The plastic cabin of a delivery robot rests on a flat aluminium plate. Its floor slopes by 1 degree, so it needs support that fits the gap. This part is the rear support.

- Place: across the robot, with its middle line 83 mm behind the robot's centre.
- Gap there: 6.0 mm, growing toward the rear by 1 degree.
- The cabin's underside is flat for 137 mm to each side; beyond that it curves up.
- Load: up to 200 N of payload, all of it here at worst.
- It must stay in place while the cabin is slid in from the front, and must not rattle or squeak.
- Spilt drinks may reach it.
- 1,500 a year.

A strip of EPDM rubber with an adhesive back fills the gap, stays put while the cabin slides over it and keeps plastic off metal. EPDM stands up to water and drinks. It is die-cut from sheet, so thickness comes with the stock.

The thickness is 6 mm, the gap at its middle line. The strip is only 16 mm wide along the slope, so the gap differs by just 0.14 mm from the middle to each edge, too little to need a wedge.

It is 240 mm long, 120 mm to each side, and so ends well inside the flat part of the cabin's underside. The full 200 N on 16 × 240 mm is 0.05 MPa, a light load for solid rubber. The corners are rounded to 3 mm.

The model, in CadQuery:

```python
"""Rear cabin pad. x points forward; the origin is the middle of its underside, 83 mm behind the robot's centre."""

import cadquery as cq

CABIN_PAD, CABIN_PAD_TS = (16, 240, 3), (3, 6)


def boxed(length, width, height, radius):
    """A block with rounded upright edges, standing on z = 0."""
    return (
        cq.Workplane("XY")
        .box(length, width, height, centered=(True, True, False))
        .edges("|Z")
        .fillet(radius)
    )


result = boxed(*CABIN_PAD[:2], CABIN_PAD_TS[1], CABIN_PAD[2])
```
